- Purpose: as a robotic thumb bends at its base, a pair of these pulls its end joint round too. Each carries about 40 N in tension at worst.
- Datum: the end joint's axis, x to the tip, y to the back, thumb nearly open.
- Rear end: turns on a greased 3.5 mm collar at (-79.72, 3.50).
- Front end: held by a riveted pin with a 1.8 mm end at (-1.1, -8).
- Depth available: 7.4 to 8.75 mm from the thumb's middle plane.
- Overhead, a bridge crosses that depth at y = 6.9, from x = -16.3 to -11.7. Two more obstacles stand in that depth. The base pivot's hub has a 3.3 mm radius at (-80, -4.5). The tip's flank reaches 7.2 mm round (-2, 2.5) and turns 58° with the tip.
- Volume: 200 a year.
- Its front end stays in view; indoor use.

With 1.35 mm of depth, a 1 mm plate is what fits with clearance on both faces. It is laser cut from tempered 42CrMo4, and copper plated because its front end shows. Its holes are reamed after plating, as 0.01 mm of copper on the wall would use up the rear one's 0.02 mm of play.

The two holes are 79.5 mm apart. Between them the plate stays high along the thumb, then drops steeply behind the tip's flank and hooks under it to the front pin. At the rear, its lower edge is hollowed to pass the base pivot's hub as the thumb bends.

The bow costs strength. Where the plate turns down, it narrows to about 2.1 mm and lies 6.1 mm off the line of pull. The bending stress there is 40 × 6.1 / (1 × 2.1² / 6) = 330 MPa, which is why the steel is tempered.

The rear hole is 3.52 mm, to turn on its collar. The front one is 1.85 mm, to take the riveted end.

CAD program (build123d, mm):

```python
"""Thumb coupler. z = 0 is the middle of the plate, which lies 8 mm from the thumb's middle plane."""

import math
from collections import defaultdict, namedtuple
from build123d import *

X, Y, Z = Vector(1, 0, 0), Vector(0, 1, 0), Vector(0, 0, 1)
Bore = namedtuple("Bore", "at into d depth kind sink blind far", defaults=("drill", 0, False, False))
PITCH = {1.6: 0.35, 2: 0.4, 3: 0.5, 4: 0.7, 6: 1}  # ISO metric coarse


def polar(radius, angle, about=(0, 0)):
    return about[0] + radius * math.cos(math.radians(angle)), about[1] + radius * math.sin(math.radians(angle))


def heading(a, b):
    return math.degrees(math.atan2(b[1] - a[1], b[0] - a[0]))


RUN = 0.02  # a hole that turns on a pin is reamed so much larger
THUMB_COUPLER_T = 1
HORN_COLLAR, HORN_COLLAR_EYE = 3.5, 2.7  # the rear pin's collar, which the coupler turns on, and the radius of the eye round it
HORN = polar(8, 88)  # the rear pin, from the base pivot, with the thumb nearly open; the couplers stay 30 degrees off their dead centre
RIVET_HOLE = 1.85
THUMB_JOINT = (80, 4.5)
DISTAL_PIN = (-1.1, -8)
THUMB_COUPLER_EYE = 2.9
THUMB_COUPLER_HOLLOW = (-74.5, -2, -4)  # clears the base pivot's hub
THUMB_COUPLER_BACK = ((-4.3, -0.8, -4.5), (-15, -0.6, 4))
THUMB_COUPLER_HEEL = ((-13.7, -1.9, -1.6), (-10, -4.7, 2.1), (-2.6, -0.2, 10.7))
THUMB_ANCHOR = (HORN[0] - THUMB_JOINT[0], HORN[1] - THUMB_JOINT[1])  # the rear pin, from the end joint


def spot(frame, x=0, y=0, z=0):
    return (frame * Pos(x, y, z)).position


def way(frame, direction):
    return spot(frame, *direction) - frame.position


def belt(*wheels):
    """The face inside a belt laid anticlockwise round circles (x, y, r); a negative r is a hollow, and 0 a sharp corner."""
    runs = []
    for a, b in zip(wheels, wheels[1:] + wheels[:1]):
        along = heading(a, b) + math.degrees(math.asin((a[2] - b[2]) / math.dist(a[:2], b[:2])))
        runs.append((polar(a[2], along - 90, a), polar(b[2], along - 90, b), along))
    with BuildSketch() as face:
        with BuildLine():
            for (start, end, along), following in zip(runs, runs[1:] + runs[:1]):
                Line(start, end)
                if math.dist(end, following[0]) > 1e-6:
                    TangentArc(end, following[0], tangent=polar(1, along))
        make_face()
    return face.sketch


SIDE = Plane.XY  # a side view: x, y, and z through it
PLAN = Plane(origin=(0, 0, 0), x_dir=X, z_dir=-Y)  # a plan: x, z, and y through it


def prism(view, sketch, span, mode=Mode.ADD, frame=Pos()):
    """Extrudes a sketch through a view, over the span of the third coordinate."""
    through = Y if view is PLAN else view.z_dir
    extrude(frame * Pos(through * min(span)) * view.location * sketch, amount=max(span) - min(span), dir=way(frame, through), mode=mode)


def both(half):
    return -half, half


def pilot(d, kind):
    """The drill for a hole that is then tapped or reamed."""
    return round({"drill": d, "ream": round((d - 0.15) * 20) / 20, "tap": d - PITCH.get(d, 0)}[kind], 2)


def run_out(d, kind):
    """How far that drill goes on past a blind thread or fit."""
    return {"drill": 0, "ream": 0.6, "tap": 2 * PITCH.get(d, 0)}[kind]


def drill(bores):
    """Cuts the holes. A thread is drawn at its major diameter."""
    patterns, base = defaultdict(list), (Align.CENTER, Align.CENTER, Align.MIN)
    for bore in bores:
        patterns[bore[2:]].append(Plane(origin=bore.at, z_dir=bore.into))
    for (d, depth, kind, sink, blind, far), places in patterns.items():
        with Locations(*places):
            Cylinder(d / 2, depth, align=base, mode=Mode.SUBTRACT)
            if sink:
                Cone(sink / 2, d / 2, (sink - d) / 2, align=base, mode=Mode.SUBTRACT)
            if far:
                with Locations((0, 0, depth - (sink - d) / 2)):
                    Cone(d / 2, sink / 2, (sink - d) / 2, align=base, mode=Mode.SUBTRACT)
            if blind and kind != "drill":
                Cylinder(pilot(d, kind) / 2, depth + run_out(d, kind), align=base, mode=Mode.SUBTRACT)


def across(at, half, d, kind="ream", sink=0):
    """A hole right through a piece that is twice half thick."""
    return Bore((*at, half), -Z, d, 2 * half, kind, sink, far=bool(sink))


THUMB_COUPLER_BORES = [across(DISTAL_PIN, THUMB_COUPLER_T / 2, RIVET_HOLE), across(THUMB_ANCHOR, THUMB_COUPLER_T / 2, HORN_COLLAR + RUN)]
outline = belt((*DISTAL_PIN, THUMB_COUPLER_EYE), *THUMB_COUPLER_BACK, (*THUMB_ANCHOR, HORN_COLLAR_EYE), THUMB_COUPLER_HOLLOW, *THUMB_COUPLER_HEEL)
thickness = THUMB_COUPLER_T
bores = THUMB_COUPLER_BORES

with BuildPart() as link:
    prism(SIDE, outline, both(thickness / 2))
    drill(bores)

result = link.part
```
